- Makes the threaded outlet under a spray tank, through which the tank is emptied and its strainer cleaned.
- Datum: the tank floor's outer face, z = 0; z points out of the tank.
- Tank: HDPE, 3 mm thick, with a 47 mm hole. The joint must be permanent and tight.
- Outlet cap: internal 50 x 2 thread, 14.5 mm deep inside, screwed on by hand.
- Strainer: its rubber rim, 47.4 mm across and 1.5 mm thick when squeezed, seals between cap and neck. Its cone, 41.2 mm at the foot, stands inside the neck.
- Carries about 0.02 bar of liquid.
- Farm chemicals.
- 300 a year.

Only the same plastic welds to the tank, so the neck is HDPE. At 300 a year it is turned from pipe, with no mould to pay for. Being round, it can be spin-welded: a 60 mm flange, 2 mm thick, lies on the floor, and a 47 mm pilot fills the hole to the depth of the wall.

The bore is 42 mm, so the strainer's 41.2 mm cone goes in with 0.4 mm all round. The end face, from 42 to 48 mm across, is the seat for the rubber rim.

The neck is 16 mm long. With the rim squeezed, the cap covers 14.5 − 1.5 = 13 mm of it, and 14 mm stands above the flange. The cap therefore closes on the seal with 1 mm to spare and never lands on the flange. A 1 mm chamfer starts the thread.

The model, in CadQuery:

```python
"""Drain neck."""

import cadquery as cq

LEAD = 0.5  # lead-in chamfers
TANK_WALL = 3
NECK_FLANGE_T = 2

# a threaded neck that is spin-welded into the tank
d, pitch, length, bore, pilot, flange = 50, 2, 16, 42, 47, 60

lead = pitch / 2

result = (
    cq.Workplane("XZ")
    .polyline([
        (bore / 2, -TANK_WALL),
        (pilot / 2 - LEAD, -TANK_WALL),
        (pilot / 2, LEAD - TANK_WALL),
        (pilot / 2, 0),
        (flange / 2, 0),
        (flange / 2, NECK_FLANGE_T),
        (d / 2, NECK_FLANGE_T),
        (d / 2, length - lead),
        (d / 2 - lead, length),
        (bore / 2, length),
    ])
    .close()
    .revolve(360, (0, 0, 0), (0, 1, 0))
)
```
